A satellite antenna has to sit level on top of a leaning mast, and this is the piece between them. The mast is a 16 x 1.5 mm aluminium tube that leans 19° toward +x; its top is cut level. The datum is where its axis meets that cut.

The antenna's base is 50 mm across and weighs 35 g with the rest of it. It has M3 threads, 7 mm deep, at (18, 0) and (-9, ±15.5), open downward. Its 1.8 mm coax runs down inside the tube. Out in sun and rain, the piece sees 2 g in flight and the odd knock from a hand. It should stay within the antenna's outline and must not block the sky. 160 a year.

The angle between a level seat and a 19° tube is the whole problem. Printed from nylon powder, disc and slanted plug come out as one piece, with no angled set-up and no tool. PA12 also leaves the antenna's field alone.

The disc is 5 mm thick and flares from 44 mm below to 48 above, just inside the antenna's 50. Three 3.4 mm holes let M3 x 10 screws up from below, with 5 mm of thread in the antenna.

The plug is 12.8 mm across, 0.1 mm a side under the tube's 13 mm bore for adhesive, and reaches 18 mm down. Antenna, disc and screws weigh 46 g together, so flight puts only 0.9 N on it; the length is there for knocks. A 5 mm hole along its axis passes the coax and still leaves a 3.9 mm wall.

The model, in build123d:

```python
"""Mast dish."""

from build123d import *

CLEAR_M3 = 3.4
MAST_LEAN = 19
DISH_D = 46
DISH_T = 5
DISH_SCREWS = [(18, 0), (-9, 15.5), (-9, -15.5)]
COAX_HOLE = 5
TUBE_D, TUBE_WALL = 16, 1.5
PRINT_PLAY = 0.2
UP = (Align.CENTER, Align.CENTER, Align.MIN)


def bosses(points, d, z0, z1, on=Location(), mode=Mode.ADD):
    """Cylinders from z0 to z1 at points of the plane on."""
    with Locations(*[on * Pos(x, y, (z0 + z1) / 2) for x, y in points]):
        Cylinder(d / 2, abs(z1 - z0), mode=mode)


def holes(points, d, z0, z1, on=Location()):
    bosses(points, d, z0, z1, on, Mode.SUBTRACT)


MIDDLE = [(0, 0)]

with BuildPart() as dish:
    Cone(DISH_D / 2 - 1, DISH_D / 2 + 1, DISH_T, align=UP)
    bosses(MIDDLE, TUBE_D - 2 * TUBE_WALL - PRINT_PLAY, -18, 2.5, Rot(0, MAST_LEAN, 0))
    holes(MIDDLE, COAX_HOLE, -20, 10, Rot(0, MAST_LEAN, 0))
    holes(DISH_SCREWS, CLEAR_M3, 0, DISH_T)

result = dish.part
```
